This is the fixed foot of a palletizing robot. Heights count from the floor, positions from the vertical turning axis.

1. Below: a plate with its top at 30 mm. It has eight M20 threads at (±320, ±270) and (±270, ±320), and 20 mm dowels at (±220, 300).
2. Above: a reducer carrier, 390 mm across, with its face at 250 mm and twelve M16 threads on a 300 mm circle. A turning cable tube, 95 mm across, passes its middle, and grease must stay above.
3. Loads: 15 kN m of tilting, 11 kN m of torque.
4. A stop pin, 48 mm across, stands 322 mm behind the axis. In an overrun it takes 100 kN at 290 mm height and bends 42 mm sideways.
5. Ten leads enter from a box 440 mm behind the axis, centred at 152 mm, and make a loose turn inside.
6. Wet glaze dust. 200 a year.
7. A turret turns above, with its underside at 305 mm. At its zero a 10 mm pin drops through it into the base, 275 mm behind the axis. A bracket with a foot of 72 x 30 mm stands on the base 402 mm behind the axis, and a clip for the leads hangs inside, 300 mm behind it.

The base is a hollow tower that must be stiff and roomy. Ductile iron, sand-cast round one core, gives that in one piece at 200 a year.

The neck flares from 222 mm radius at the top to 332 at the foot and leads the tilting into the bolts. The arm can tilt it toward any bolt, and each stands 419 mm from the axis, so the worst bolt sees 15 kN m x 419/701,200 mm² = 9.0 kN, little for an M20. Only four corner pads touch the plate, so the rest of the 740 mm foot's underside needs no milling.

The carrier stands on 31 mm of iron at its screws, in a bored recess 6 mm deep. Torque puts 11/0.15/12 = 6.1 kN on each M16, which friction carries. A 120 mm bore takes the tube's lip seal.

A duct 306 mm wide leads back to a window of 190 x 100 mm for the leads. The stop pin has a socket 70 mm deep at the bottom of a well 112 mm wide, so it can bend over without striking the casting.

The part in build123d (millimetres):

```python
"""Base."""

import functools
import math
from collections import namedtuple
from build123d import *

FLIP = Rot(180, 0, 0)
Holes = namedtuple("Holes", "what places d depth kind pitch", defaults=("plain", None))  # kind: plain, pointed, counterbore, reamed, tapped, or tapped through
Seat = namedtuple("Seat", "what place face steps rim", defaults=((), 0))  # a machined face of that diameter, the (diameter, depth) steps bored in it, and the radius of a cast rim whose edge is broken


def polar(centre, radius, angle):
    return centre[0] + radius * math.cos(math.radians(angle)), centre[1] + radius * math.sin(math.radians(angle))


def ring(place, count, circle, start=0):
    """Places evenly spaced on a bolt circle."""
    return [place * Pos(*polar((0, 0), circle / 2, start + 360 * k / count)) for k in range(count)]


def on_rim(place, radius, angle):
    """A place on the rim of a round, looking outward."""
    return place * Rot(0, 0, angle) * Pos(radius, 0) * Rot(0, 90, 0)


DRAFT = 1.2
STOCK = 3
LEAD_IN = 0.8
CLAMP_HOLE = 6.6
CLAMP_SINK = (14, 7)
STEP_LEAD_IN = 0.5
PITCH = {3: 0.5, 4: 0.7, 5: 0.8, 6: 1, 8: 1.25, 10: 1.5, 12: 1.75, 16: 2, 20: 2.5}
CLEAR = {3: 3.4, 4: 4.5, 5: 5.5, 6: 6.6, 8: 9, 10: 11, 12: 13.5, 16: 17.5, 20: 22}
RIM_BREAK = 1
DRILL_POINT = 0.6  # the slope of a cone of 118 degrees


def clamping(depth, places=(), sunk=()):
    """Holes by which a casting is screwed down for milling; the sunk ones lie in a face that is milled."""
    return [Holes("clamping holes", [*places, *sunk], CLAMP_HOLE, depth), *[Holes("screw heads", sunk, *CLAMP_SINK, "pointed")] * bool(sunk)]


def lifting(depth, *places):
    """Threads for M20 hoist rings, which come off once the robot stands."""
    return Holes("hoist rings", places, 20, depth, "tapped through")


DiamondPin = namedtuple("DiamondPin", "d length shank head land press")  # the shank's length; the head's diameter and the width of its lands; the shank's interference, which keeps it from turning
BASE_PIN = DiamondPin(20, 40, 18, 19.9, 4, 0.04)
TURRET_TUBE_SEAL = (95, 120, 12)
Reducer = namedtuple("Reducer", "ratio flange flange_at pilot pilot_at carrier height bore case_bolts carrier_bolts o_ring face_rings sleeve sleeve_bolts")
TURRET_REDUCER = Reducer(37.34, 520, (55, 90), 454, (12, 118), 390, 140, 138, (24, 490, 12), (12, 300, 16), (460, 4), [(160, 4)], (112, 170, 156), (6, 150, 8))
GREASE_WAY = 6


def grease_way(reducer):
    """Where grease enters a carrier's face, between two screws; it passes the discs, and leaves by a plug on the motor's side."""
    count, circle, _ = reducer.carrier_bolts
    return Rot(0, 0, 180 / count) * Pos(circle / 2, 0)


def grease_inlet(carrier, reducer, rim, below):
    """The nipple's thread in the rim of the piece that a carrier stands on, that far below it, and the two holes that join them."""
    way, run = carrier * grease_way(reducer), rim - reducer.carrier_bolts[1] / 2
    nipple = on_rim(way * Pos(0, 0, -below), run, 0)
    return [Holes("grease nipple", [nipple], 10, 7, "tapped", 1), Holes("grease way", [nipple], GREASE_WAY, run), Holes("grease way", [way], GREASE_WAY, below + 4)]


HARNESS_INSERT = (60, 20)
Clip = namedtuple("Clip", "bore wide screw_x")
CABLE_CLIP = Clip(29, 17, 24)
HARNESS_CLIP = Clip(*HARNESS_INSERT, 42)


def clip_ears(place, clip=CABLE_CLIP):
    return [place * Pos(way * clip.screw_x, 0) for way in (-1, 1)]


FLOOR_PLATE = (1120, 1200, 30)
BASE_BOLTS = [(sx * a, sy * b) for a, b in ((320, 270), (270, 320)) for sx in (-1, 1) for sy in (-1, 1)]  # 640 x 540, both ways
BASE_DOWELS = [(-220, 300), (220, 300)]
BASE_FOOT, BASE_FOOT_AT, BASE_PAD = 740, (35, 70), (300, 300, 134)
BASE_FLARE = [(332, 66), (262, 165), (222, 236)]
BASE_WALL, BASE_TOP, BASE_CEILING = 16, 256, 217
TURRET_REDUCER_Z, BASE_BOLT_Z = 250, 68
TURRET_CARRIER = Pos(0, 0, TURRET_REDUCER_Z) * Rot(0, 0, 75)
BASE_GREASE = grease_inlet(TURRET_CARRIER, TURRET_REDUCER, 221, 7)
STOP_R = 322
STOP_PIN = 48
STOP_BOSS_PLAN = (92, 140, 24)
STOP_BOSS_FOOT = 106
STOP_WELL = (58, 112, 16)
STOP_WELL_FLOOR = 184
STOP_SOCKET = 70
STOP_PIN_AT = Pos(-STOP_R, 0, STOP_WELL_FLOOR)
ZERO_PIN, ZERO_PIN_X, ZERO_LUG, ZERO_LUG_TOP = 10, -275, (44, 40, 8, -265), 288  # at the zero of axis 1 a pin drops through the turret's tab into the lug
BASE_CLIP = Pos(-300, 0, STOP_BOSS_FOOT) * FLIP * Rot(0, 0, -90)  # a key reaches its screws through the duct's window
DUCT_END, DUCT_WIDE, DUCT_TOP, DUCT_WINDOW = -440, 300, 232, (190, 100)
BOX_Z, BOX_SCREWS = 152, [(x, y) for x in (-137, 137) for y in (-55, 55)]
BOX_FACE = Location(Plane((DUCT_END, 0, BOX_Z), x_dir=(0, -1, 0), z_dir=(-1, 0, 0)))
ZERO_POST, ZERO_POST_AT, ZERO_POST_SCREWS = (72, 30, 18, 22, 78), Pos(-402, 0, DUCT_TOP + 2), [(-24, 0), (-4, 0)]  # foot's length, width and height; post's length and height
BASE_SEATS = [Seat("reducer seat", Pos(0, 0, BASE_TOP), 450, [(TURRET_REDUCER.carrier, BASE_TOP - TURRET_REDUCER_Z), (TURRET_TUBE_SEAL[1], 24), (108, BASE_TOP - BASE_CEILING + 1)], 218.5),
              Seat("zero post pad", ZERO_POST_AT, 84),
              *[Seat("bolt seat", Pos(*p, BASE_BOLT_Z), 42) for p in BASE_BOLTS]]
BASE_PADS = [Seat("foot pad", Pos(sx * BASE_PAD[0], sy * BASE_PAD[1], FLOOR_PLATE[2]) * FLIP, 186) for sx in (-1, 1) for sy in (-1, 1)]
CARRIER_SCREWS = ring(Pos(0, 0, BASE_CEILING + 2) * FLIP, *TURRET_REDUCER.carrier_bolts[:2], 15)
BASE_UNDER_SEATS = [*BASE_PADS, *[Seat("screw seat", p, 30) for p in CARRIER_SCREWS]]
BASE_CLAMPS = clamping(40, [Pos(x, y, BASE_FOOT_AT[1]) for x in (-130, 130) for y in (-345, 345)])
BASE_HOLES = [Holes("foot bolts", [Pos(*p, BASE_BOLT_Z) for p in BASE_BOLTS], CLEAR[20], 46),
              Holes("dowels", [Pos(*p, FLOOR_PLATE[2] + 1) * FLIP for p in BASE_DOWELS], BASE_PIN.d, 22, "reamed"),
              Holes("carrier screws", CARRIER_SCREWS, CLEAR[16], 38),
              Holes("box screws", [BOX_FACE * Pos(*p) for p in BOX_SCREWS], 6, 15, "tapped"),
              Holes("zero post screws", [ZERO_POST_AT * Pos(*p) for p in ZERO_POST_SCREWS], 8, 24, "tapped through"),
              Holes("drain", [Rot(0, 0, -20) * Pos(0, -328, 84) * Rot(90, 0, 0)], 20, 48),
              Holes("zero pin", [Pos(ZERO_PIN_X, 0, ZERO_LUG_TOP)], ZERO_PIN, 15, "reamed"),
              Holes("pilot and knock-out hole", [STOP_PIN_AT], 24, STOP_WELL_FLOOR - STOP_BOSS_FOOT + 3), Holes("stop pin's socket", [STOP_PIN_AT], STOP_PIN, STOP_SOCKET, "pointed"),
              Holes("harness clip", clip_ears(BASE_CLIP, HARNESS_CLIP), 6, 13, "tapped"),
              lifting(46, *[Pos(sx * 332, sy * 332, BASE_FOOT_AT[1]) for sx in (-1, 1) for sy in (-1, 1)]), *BASE_GREASE]


def chain(circles):
    """For each circle of a counter-clockwise chain, where the outline arrives on it, a point on the way, and where it leaves."""
    normals = [math.atan2(b[1] - a[1], b[0] - a[0]) - math.acos((a[2] - b[2]) / math.dist(a[:2], b[:2])) for a, b in zip(circles, circles[1:] + circles[:1])]
    arcs = []
    for (x, y, r), arrive, leave in zip(circles, normals[-1:] + normals, normals):
        turn = (leave - arrive) % math.tau if r > 0 else -((arrive - leave) % math.tau)
        arcs.append([(x + r * math.cos(a), y + r * math.sin(a)) for a in (arrive, arrive + turn / 2, leave)])
    return arcs


def outline(circles, plane=Plane.XY):
    """A sketch of arcs and their tangents."""
    with BuildSketch(plane) as sketch:
        if len(circles) == 1:
            with Locations(circles[0][:2]):
                Circle(circles[0][2])
        else:
            arcs = chain(circles)
            with BuildLine():
                for arc, following in zip(arcs, arcs[1:] + arcs[:1]):
                    ThreePointArc(*arc)
                    Line(arc[2], following[0])
            make_face()
    return sketch.sketch


def oblong(length, width, corner, x=0, y=0):
    return [(x + sx * (length / 2 - corner), y + sy * (width / 2 - corner), corner) for sx, sy in ((-1, -1), (1, -1), (1, 1), (-1, 1))]


def slab(circles, low, high, parting=None, edge=0, draft=DRAFT, plane=Plane.XY):
    """An outline raised from low to high, with draft away from the parting and rounded edges."""
    parting = (low + high) / 2 if parting is None else parting
    ends = [end for end in (low, high) if end != parting]
    with BuildPart() as part:
        for end in ends:
            way = plane.z_dir * math.copysign(1, end - parting)
            face = outline(circles, plane.offset(parting)).face()
            extrude(face if face.normal_at().dot(way) > 0 else -face, abs(end - parting), taper=draft)
        if edge:
            rims = part.edges().group_by(Axis(plane.origin, plane.z_dir))
            fillet([e for end in ends for e in rims[0 if end == low else -1]], edge)
    return part.part


def turned(profile):
    """A solid of revolution about z, from (radius, z) corners."""
    with BuildPart() as part:
        with BuildSketch(Plane.XZ):
            Polygon(*profile, align=None)
        revolve(axis=Axis.Z)
    return part.part


def tap_drill(holes):
    """Core diameter and drilled depth of a threaded hole."""
    pitch = holes.pitch or PITCH[holes.d]
    return round(holes.d - pitch, 1), holes.depth + math.ceil(2 * pitch)


def drill(*patterns):
    """Cuts patterns of holes in the part that is being built."""
    for holes in patterns:
        r, deep = holes.d / 2, holes.depth
        if holes.kind == "tapped":
            core, drilled = tap_drill(holes)
            profile = [(r, 1), (r, -deep), (core / 2, -deep), (core / 2, -drilled)]
        elif holes.kind == "reamed":
            profile = [(r + 0.5, 1), (r + 0.5, 0), (r, -0.5), (r, -deep)]
        elif holes.kind == "pointed":
            profile = [(r, 1), (r, -deep), (1, -deep - DRILL_POINT * (r - 1))]
        else:
            profile = [(r, 1), (r, -deep)]
        tool = turned([(0, 1), *profile, (0, profile[-1][1])])
        with Locations(*holes.places):
            add(tool, mode=Mode.SUBTRACT)


def lead_in(seat, k):
    """The chamfer at the mouth of a seat's step; the last of several is only a passage."""
    return LEAD_IN if k == 0 else STEP_LEAD_IN * (k < len(seat.steps) - 1)


def machine(*seats):
    """Faces, bores and chamfers the seats of the part that is being built."""
    for seat in seats:
        profile = [(seat.face / 2, STOCK + 2), (seat.face / 2, 0)] if seat.face else [(seat.steps[0][0] / 2 + LEAD_IN, 1)]
        top = 0
        for k, (d, depth) in enumerate(seat.steps):
            lead = lead_in(seat, k)
            profile += [(d / 2 + lead, -top), *[(d / 2, -top - lead)] * bool(lead), (d / 2, -depth)]
            top = depth
        tool = turned([(0, profile[0][1]), *profile, (0, -top)])
        edges = [turned([(seat.rim - 2 * RIM_BREAK, RIM_BREAK), (seat.rim + RIM_BREAK, RIM_BREAK), (seat.rim + RIM_BREAK, -2 * RIM_BREAK)])] if seat.rim else []
        with Locations(seat.place):
            for cut in (tool, *edges):
                add(cut, mode=Mode.SUBTRACT)


def blend(part, radius):
    """Rounds the inside corners that the last feature has made."""
    fillet(part.edges(Select.NEW), radius)


def cored(seat):
    """Cuts the cored hole of a seat: its smallest step, less stock, with draft."""
    radius, depth = seat.steps[-1][0] / 2 - STOCK, seat.steps[-1][1]
    tool = turned([(0, STOCK + 1), (radius, STOCK + 1), (radius - 1, -depth - STOCK - 1), (0, -depth - STOCK - 1)])
    with Locations(seat.place):
        add(tool, mode=Mode.SUBTRACT)


def flare(wall, bottom, top):
    """The base's flared neck, or with a wall the room in it."""
    arc = [(r - wall, z) for r, z in BASE_FLARE]
    with BuildPart() as neck:
        with BuildSketch(Plane.XZ):
            with BuildLine():
                ThreePointArc(*arc)
                Polyline(arc[-1], (arc[-1][0] - 4, BASE_TOP + STOCK), (0, BASE_TOP + STOCK), (0, bottom), (arc[0][0] + 2, bottom), arc[0])
            make_face()
        revolve(axis=Axis.Z)
        if wall:
            split(bisect_by=Plane.XY.offset(top), keep=Keep.BOTTOM)
            fillet(neck.edges().sort_by(Axis.Z)[-1], 8)
    return neck.part


def stop_well():
    return slab(oblong(*STOP_WELL, -STOP_R), STOP_WELL_FLOOR, DUCT_TOP, DUCT_TOP, 2.5)


@functools.cache
def base_casting():
    low, high = BASE_FOOT_AT
    with BuildPart() as base:
        add(slab(oblong(BASE_FOOT, BASE_FOOT, 36), low, high, low, 5))
        for pad in BASE_PADS:
            add(slab(oblong(BASE_PAD[2], BASE_PAD[2], 34, *tuple(pad.place.position)[:2]), FLOOR_PLATE[2] - STOCK, low, low, draft=5))
        for place in BASE_DOWELS:
            add(slab([(*place, 30)], FLOOR_PLATE[2] + 1, low, low, draft=5))
        add(flare(0, low, BASE_TOP + STOCK))
        blend(base, 8)
        add(slab(oblong(400, DUCT_WIDE + 6, 16, DUCT_END + 170), low, DUCT_TOP, low, 8))
        blend(base, 5)
        split(bisect_by=Plane.YZ.offset(DUCT_END), keep=Keep.TOP)
        add(slab(oblong(74, ZERO_POST[1] + 4, 8, ZERO_POST_AT.position.X), DUCT_TOP - 2, DUCT_TOP + 2 + STOCK, DUCT_TOP - 2, draft=3))
        add(slab(oblong(*ZERO_LUG), DUCT_TOP - 2, ZERO_LUG_TOP, DUCT_TOP - 2, 3))
        blend(base, 4)
        add(flare(BASE_WALL + 3, low - 10, BASE_CEILING), mode=Mode.SUBTRACT)
        add(slab(oblong(300, DUCT_WIDE - 2 * BASE_WALL - 30, 16, DUCT_END + 150 + BASE_WALL), low - 10, BASE_CEILING - 1, low - 10, 8, 2), mode=Mode.SUBTRACT)
        add(slab(oblong(*STOP_BOSS_PLAN, -STOP_R), STOP_BOSS_FOOT, BASE_CEILING, BASE_CEILING, 10))
        blend(base, 8)
        add(stop_well(), mode=Mode.SUBTRACT)
        with BuildSketch(Plane(BOX_FACE)):
            RectangleRounded(*DUCT_WINDOW, 20)
        extrude(amount=-BASE_WALL - 10, mode=Mode.SUBTRACT)
        cored(BASE_SEATS[0])
    return base.part


with BuildPart() as base:
    add(base_casting())
    machine(*BASE_SEATS, *BASE_UNDER_SEATS)
    drill(*BASE_CLAMPS, *BASE_HOLES)

result = base.part
```
